- One of the two long members in the centre frame of a 48 kg panel-washing drone. The same part serves left and right; 400 a year.
- Datum: its centre; y along, z up.
- Corner joints at y = ±308: a cross beam bears on one side, an arm bracket on the other, 30 mm apart. From each joint's centre, (y, z): M6 at (18, −12), (−18, 12); M8 at (18, 12), (−18, −12); 8 mm dowels at (0, ±19); a 24 mm cable bush at (0, 0). A filler block locates the dowels and takes the clamping.
- M5 cross bolts at (−120, −14), (−92, −14), (−45, −15), (5, 13), (62, −15), (92, 14), (120, 14), (187, 14.7), (193.3, −14.7).
- Below, at z = −27.5: M6 leg screws at y = ±280 and ±336; a 9 mm aerial nut at −195.
- Cables run protected from corner to corner.
- Peak lift bends it with 440 N m at mid-length. Outdoors, wet.

The cables want a hollow member, and the joints fix it at 30 x 55 mm outside. A 2 mm box section in 6063-T6 does both: sawn to 688 mm, drilled in a jig and anodised.

At mid-length 440 N m gives about 100 MPa, with the nearby bolt hole taken off the section. The alloy yields at 170 MPa or more.

An M5 bolt would pull the thin walls together. So each of the nine cross holes is 5.5 mm in one wall and 8.1 mm in the other. An 8 mm spacer goes in through the larger hole, stands on the far wall and takes the clamping.

Extruded walls are too inexact to locate dowels, so those holes are 8.5 mm and leave the fit to the filler block. All cross holes go straight through, so one drilling pattern serves both sides of the aircraft.

The part in build123d (millimetres):

```python
"""Side rail."""

from functools import cache
from math import radians, tan
from build123d import *

frame_height, frame_pitch = 530, 12
rail_w = 30
rail_h = 55
rail_wall = 2
rail_length = 688
corner_y = 308
corner_bolts = [(18, -12), (-18, 12)]
corner_screws = [(18, 12), (-18, -12)]  # M8: driven from outside, through bracket and rail into the beam
corner_dowels = [(0, -19), (0, 19)]
dowel_d = 8
rail_play = 0.5
cable_port = 24
cheek_bolts = [(-45, -15), (5, 13), (62, -15)]
holder_y = 106
holder_bolt_y = 14
holder_bolt_z = -14
aerial_y = -195
aerial_nut_d = 9
spacer_d = 8
socket_screw_y = 28
guide_y = 186
guide_bolt = 15
guide_z = frame_height - guide_y * tan(radians(frame_pitch))
sides = (-1, 1)
cut = Mode.SUBTRACT


def rod(start, end, d):
    start, end = Vector(start), Vector(end)
    return Solid.make_cylinder(d / 2, (end - start).length, Plane(start, z_dir=end - start))


clearance = {3: 3.4, 4: 4.5, 5: 5.5, 6: 6.6, 8: 8.4}


def spot(place, *point):
    return (place * Pos(*point)).position


FRAME = Pos(0, 0, frame_height) * Rot(-frame_pitch, 0, 0)
guide_bolts = [spot(FRAME.inverse(), 0, guide_y, guide_z + s * guide_bolt) for s in sides]
rail_bolts = [*[(s * holder_y + t * holder_bolt_y, -s * holder_bolt_z) for s in sides for t in sides], *cheek_bolts, *[(p.Y, p.Z) for p in guide_bolts]]
corner_holes = [*[(*p, clearance[6]) for p in corner_bolts], *[(*p, clearance[8]) for p in corner_screws], *[(*p, dowel_d + rail_play) for p in corner_dowels], (0, 0, cable_port + rail_play)]
rail_cross_holes = [*[(s * corner_y + y, z, d) for s in sides for y, z, d in corner_holes], *[(y, z, clearance[5]) for y, z in rail_bolts]]
rail_floor_holes = [s * corner_y + t * socket_screw_y for s in sides for t in sides]


@cache
def make_side_rail():
    with BuildPart() as rail:
        Box(rail_w, rail_length, rail_h)
        Box(rail_w - 2 * rail_wall, rail_length, rail_h - 2 * rail_wall, mode=cut)
        add([rod((-rail_w, y, z), (rail_w, y, z), d) for y, z, d in rail_cross_holes], mode=cut)
        add([rod((0, y, z), (rail_w, y, z), spacer_d + 0.1) for y, z in rail_bolts], mode=cut)
        add([rod((0, y, -rail_h), (0, y, 0), clearance[6]) for y in rail_floor_holes], mode=cut)
        add(rod((0, aerial_y, -rail_h), (0, aerial_y, 0), aerial_nut_d), mode=cut)  # for an M6 rivet nut
    return rail.part


result = make_side_rail()
```
